This part joins a floor scrubber's brush hood to the four links that let it rise and float, and to the actuator that lifts it with up to 400 N if the deck jams. Taking the hood's flat top, the centreline and the front link axis as datum, the front links turn 14 mm above the hood and the rear ones 100 mm further back and 38 mm up, all on M6 shoulder screws that seat 60 mm each side. The hood takes M5 screws 40 mm each side, 4.8 and 86.8 mm back; the actuator's lug stands 122.8 mm back on the centreline and is held by two M3 screws 23 mm to the left, 14 mm apart; dirty water and detergent run over everything, and 4,000 are needed a year.

Water and detergent call for stainless steel, and 304 in 3 mm sheet can be cut and bent in one piece. A flat web, 151 mm long, lies on the hood. Four ears, 20 mm wide with round tips, are bent up from it so that their outer faces are 60 mm from the middle. The rear pair is 24 mm taller, as the rear link axis lies higher.

The web must reach the actuator's lug, 36 mm behind the last hood screws. At 400 N that gives 14,400 N mm. Less those two screw holes, 97 mm of web are left, so the stress is 14,400/(97 × 9/6) = 99 MPa, less than half of what 304 bears before it yields.

The lug's M3 screws are tapped straight into the web, where 3 mm give six turns. Tumbling takes off the sharp edges, since hands reach in here to clean.

CAD program (CadQuery, mm):

```python
"""Deck saddle, drawn in its place on the robot: the origin is on the floor under the drive axle, and the nose points to -y.
The hood's flat top lies at z = 84, the centreline at x = 0 and the front link axis at y = -210.8."""

import math
import cadquery as cq

PLATE_3 = 3
LINK = 70
DECK_DROP = 28
LUG_X = 60
PIVOT_D = 6.2
DECK_PIVOTS = [(-275, 126), (-175, 150)]  # staggered, so that no two links come into line
DECK_PINS = [(y + math.sqrt(LINK ** 2 - DECK_DROP ** 2), z - DECK_DROP) for y, z in DECK_PIVOTS]
LUG_SCREWS = [(23, -7), (23, 7)]
DECK_LUG_Y = -88
HOOD_Z = 84
HOOD_RIBS = (-254, -206, -124, -95)
SADDLE_BOLTS = [(x, y) for x in (-40, 40) for y in HOOD_RIBS[1:3]]


def eared_web(spots, web_z, y0, y1):
    """A flat web with a pair of rounded ears bent from it at each pivot; web_z is its outer face."""
    middle = (y0 + y1) / 2
    height = max(z for y, z in spots) + 20 - web_z

    # Sheet channel, bent with an inside radius of its thickness
    inside = (
        cq.Workplane("XY", origin=(0, middle, web_z + PLATE_3))
        .box(2 * (LUG_X - PLATE_3), y1 - y0, height, centered=(True, True, False))
        .edges("|Y and <Z")
        .fillet(PLATE_3)
    )
    channel = (
        cq.Workplane("XY", origin=(0, middle, web_z))
        .box(2 * LUG_X, y1 - y0, height, centered=(True, True, False))
        .edges("|Y and <Z")
        .fillet(2 * PLATE_3)
        .cut(inside)
    )

    web = (
        cq.Workplane("XY", origin=(0, middle, web_z))
        .rect(2 * (LUG_X - 2 * PLATE_3), y1 - y0)
        .extrude(PLATE_3)
        .edges("|Z")
        .fillet(2)
    )
    for y, z in spots:
        ear = (
            cq.Workplane("YZ")
            .moveTo(y - 10, web_z)
            .lineTo(y - 10, z)
            .threePointArc((y, z + 10), (y + 10, z))
            .lineTo(y + 10, web_z)
            .close()
            .moveTo(y, z)
            .circle(PIVOT_D / 2)
            .extrude(80, both=True)
        )
        web = web.union(channel.intersect(ear))
    return web


saddle_holes = cq.Workplane("XY", origin=(0, 0, HOOD_Z)).pushPoints(SADDLE_BOLTS).circle(5.5 / 2).extrude(PLATE_3)
lug_holes = cq.Workplane("XY", origin=(0, DECK_LUG_Y, HOOD_Z)).pushPoints(LUG_SCREWS).circle(3 / 2).extrude(PLATE_3)

saddle = (
    eared_web(DECK_PINS, HOOD_Z, DECK_PINS[0][0] - 14, DECK_LUG_Y + 14)
    .cut(saddle_holes)
    .cut(lug_holes)
)

result = saddle
```
